Two like plates, 9.3 mm apart, guide the moving half of a powered knee joint and stop it at both ends. Datum: knee middle, x forward, y up.

Each plate guides two hardened rollers, 10 mm in diameter and 5.8 mm long. Roller A starts at (-6, 2) and moves s = 14u(1 + 0.4(1 - u)) mm along -35°, where u = bend / 110°. Roller B stays 36 mm from A, at 200° less the bend.

Each plate also holds a 22 mm pinion bearing at (8, 52), and a sensor with an M5 × 0.5 thread and one lock nut screws into the outer plate at (20, -12). Dowels of 4 mm stand at (-9, 63) and (40, 47), their spacing true to ±0.08 mm. M4 screws: (-20, 62), (36, 62), (47, 30), (17, -38). The first two also place the motor's bracket on the outer plate, and so set the mesh of its mitre gears.

Room: a guard of 51 mm radius about (-3, -4.5) behind and below, with a flat face at x = -28 from y = 40 to 55, a cover wall at x = 57, a circuit board from y = 72. Peak torque is 18 N m, which the pinion puts on the moving half's teeth as a push of 380 N, straight to the rear when it holds the knee against the straight end. The joint is greased. Sixty plates a year.

Rollers under load wear a soft groove, and hardening after milling would distort it. So the plate is 6 mm wear steel, 450 HB as sold, milled and then greased against rust.

Both grooves are 10.1 mm wide, which leaves 0.1 mm of play. The straight one runs 0.3 mm past A's travel at each end, so the curved one does the stopping. At worst, the motor holds the straight knee against its stop. 18 N m at 28 mm from the instant centre is 640 N along the curved groove, but the flanks must also balance each other and the teeth's 380 N. In all, B presses with 1200 N and A with 940 N, shared by two plates. A's 470 N on a straight flank, over 5.8 mm, makes a contact stress of some 760 MPa, which this steel bears: it yields at about 1200 MPa.

Two round dowel holes would fight the ±0.08 mm scatter. The dowel beside the pinion gets a 4.02 mm hole. The other gets a slot, 4.6 × 4.04 mm, pointing at that hole: it gives ±0.3 mm along its length and still holds the angle. Grooves, bearing seat, hole and slot are cut in one set-up, so they agree with each other.

The sensor's hole is drawn at its thread's 5 mm; it is not drilled to that size, but thread-milled M5 × 0.5.

Five round windows take out weight beside the grooves. The plate has no handed features, so one design serves both places.

The model, in FreeCAD:

```python
"""Cam plate. One of the two like plates whose grooves guide the knee's moving half; the grooves' ends are the knee's hard stops.
A round hole places it on the dowel beside the pinion; a slot that points at this hole clocks it on the other."""

import math
import FreeCAD as App
import Part
from FreeCAD import Vector

KNEE_RANGE = 110
CLEAR = {3: 3.4, 4: 4.5, 5: 5.5, 6: 6.6}
LEAD_IN, DOWEL_FIT = 0.3, 0.02  # the round dowel hole is 0.02 over its dowel, to slip
SEAT_PLAY = 0.01
CENTRE_START, GROOVE_ANGLE, ROLL_BACK, ROLL_EASE = (-6, 2), -35, 14, 0.4
FOLLOWER_SPAN, FOLLOWER_ANGLE = 36, 200
GROOVE_W = 10.1
ZONE_AT = (20, -12)
ZONE_SWITCH = (5, 25)
PINION_AT = (8, 52)
CAM_T = 6
PINION_BEARING = (10, 22, 6)
EAR, EAR_HOLE = (28, 10), 4.1  # close holes, since these two screws set the mitre gears' mesh
EAR_POSTS = [(PINION_AT[0] + s * EAR[0], PINION_AT[1] + EAR[1]) for s in (-1, 1)]
NUT_POSTS = [(47, 30), (17, -38)]
KNEE_DOWELS, DOWEL_D = [(-9, 63), (40, 47)], 4
DOWEL_SLOT = (4.6, 4.04)
CAM_OUTLINE = [(-53, -22, 11), (3, -17, 8), (11, -46, 6), (24, -45, 6), (27, -4, 12), (56, 28, 7), (43, 69, 6), (-27, 69, 6), (-27, 36, 10), (-48, 16, 25)]
CAM_WINDOWS = [((29, 23), 22), ((-13, 46), 14), ((-16, 8), 10), ((8, 13), 14), ((16, -25), 10)]


def polar(r, degrees, about=(0, 0)):
    return about[0] + r * math.cos(math.radians(degrees)), about[1] + r * math.sin(math.radians(degrees))


def arc(a, b, c):
    """An arc in XY through three points (x, y)."""
    return Part.Arc(Vector(*a), Vector(*b), Vector(*c)).toShape()


def rounded_outline(points):
    """A face through corners (x, y, radius)."""
    corners = []
    for i, (x, y, r) in enumerate(points):
        corner = Vector(x, y, 0)
        back = (Vector(*points[i - 1][:2]) - corner).normalize()
        ahead = (Vector(*points[(i + 1) % len(points)][:2]) - corner).normalize()
        half = back.getAngle(ahead) / 2
        reach = r / math.tan(half)
        middle = corner + (back + ahead).normalize() * (r / math.sin(half) - r)
        corners.append((corner + back * reach, middle, corner + ahead * reach))
    edges = []
    for i, (start, middle, end) in enumerate(corners):
        edges.append(Part.Arc(start, middle, end).toShape())
        edges.append(Part.LineSegment(end, corners[(i + 1) % len(corners)][0]).toShape())
    return Part.Face(Part.Wire(edges))


def slot(centres, width, at, angle):
    """A round-ended slot through the plate, by the distance between its end centres."""
    x, r = centres / 2, width / 2
    edges = [
        Part.LineSegment(Vector(-x, -r, 0), Vector(x, -r, 0)).toShape(),
        arc((x, -r), (x + r, 0), (x, r)),
        Part.LineSegment(Vector(x, r, 0), Vector(-x, r, 0)).toShape(),
        arc((-x, r), (-x - r, 0), (-x, -r)),
    ]
    solid = Part.Face(Part.Wire(edges)).extrude(Vector(0, 0, CAM_T))
    solid.Placement = App.Placement(Vector(*at), App.Rotation(Vector(0, 0, 1), angle))
    return solid


def bores(points, d, z0, z1):
    """Upright cylinders between two heights."""
    return [Part.makeCylinder(d / 2, z1 - z0, Vector(x, y, z0)) for x, y in points]


def seat(at, d, length):
    """A bore for a bearing, pin or spigot, with a lead-in at both ends."""
    r = d / 2
    profile = [(0, 0), (r + LEAD_IN, 0), (r, LEAD_IN), (r, length - LEAD_IN), (r + LEAD_IN, length), (0, length)]
    return turned(profile).translated(Vector(*at))


def turned(profile):
    """A solid of revolution about Z through points (r, z)."""
    points = [Vector(r, 0, z) for r, z in profile]
    return Part.Face(Part.makePolygon(points + points[:1])).revolve(Vector(0, 0, 0), Vector(0, 0, 1), 360)


def roll_back(flexion):
    u = flexion / KNEE_RANGE
    return ROLL_BACK * u * (1 + ROLL_EASE * (1 - u))


def knee_centre(flexion):
    return polar(roll_back(flexion), GROOVE_ANGLE, CENTRE_START)


def knee_pole(flexion):
    """The point about which the shank turns at that instant."""
    rate = (roll_back(flexion + 0.5) - roll_back(flexion - 0.5)) / math.radians(1)
    return polar(rate, GROOVE_ANGLE - 90, knee_centre(flexion))


def follower(flexion, aside=0.0):
    """The second roller's centre, or the groove's flank beside it."""
    at, pole = polar(FOLLOWER_SPAN, FOLLOWER_ANGLE - flexion, knee_centre(flexion)), knee_pole(flexion)
    return polar(aside, math.degrees(math.atan2(at[1] - pole[1], at[0] - pole[0])), at)


def groove_end(flexion, side):
    """The half circle that closes the follower's groove, before (-1) or beyond (1) its centre."""
    a, b = Vector(*follower(flexion, r)), Vector(*follower(flexion, -r))
    out = (a - b).normalize()
    tip = (a + b) * 0.5 + Vector(out.y, -out.x, 0) * (side * r)
    return Part.Arc(a, tip, b).toShape()


steps, r = [KNEE_RANGE * k / 12 for k in range(13)], GROOVE_W / 2
outer, inner = [
    [arc(*[follower(a, aside) for a in steps[k:k + 3]]) for k in range(0, 12, 2)]
    for aside in (r, -r)
]
groove = Part.Wire(outer + [groove_end(KNEE_RANGE, 1)] + inner[::-1] + [groove_end(0, -1)])

cuts = [
    slot(ROLL_BACK + 0.6, GROOVE_W, polar(ROLL_BACK / 2, GROOVE_ANGLE, CENTRE_START), GROOVE_ANGLE),
    Part.Face(groove).extrude(Vector(0, 0, CAM_T)),
]
for at, d in CAM_WINDOWS:
    cuts += bores([at], d, 0, CAM_T)
cuts.append(seat(PINION_AT, PINION_BEARING[1] + SEAT_PLAY, CAM_T))
cuts += bores([ZONE_AT], ZONE_SWITCH[0], 0, CAM_T)
cuts += bores(NUT_POSTS, CLEAR[4], 0, CAM_T)
cuts += bores(EAR_POSTS, EAR_HOLE, 0, CAM_T)
cuts.append(seat(KNEE_DOWELS[0], DOWEL_D + DOWEL_FIT, CAM_T))

(x0, y0), (x1, y1) = KNEE_DOWELS
dowel_angle = math.degrees(math.atan2(y1 - y0, x1 - x0))
cuts.append(slot(DOWEL_SLOT[0] - DOWEL_SLOT[1], DOWEL_SLOT[1], KNEE_DOWELS[1], dowel_angle))

part = rounded_outline(CAM_OUTLINE).extrude(Vector(0, 0, CAM_T)).cut(cuts)

# the dowel slot's rims, on both faces of the plate
rims = [
    e for e in part.Edges
    if e.BoundBox.ZLength < 1
    and math.hypot(e.CenterOfMass.x - x1, e.CenterOfMass.y - y1) < DOWEL_SLOT[0]
]
result = part.makeChamfer(LEAD_IN, rims)
Part.show(result)
```
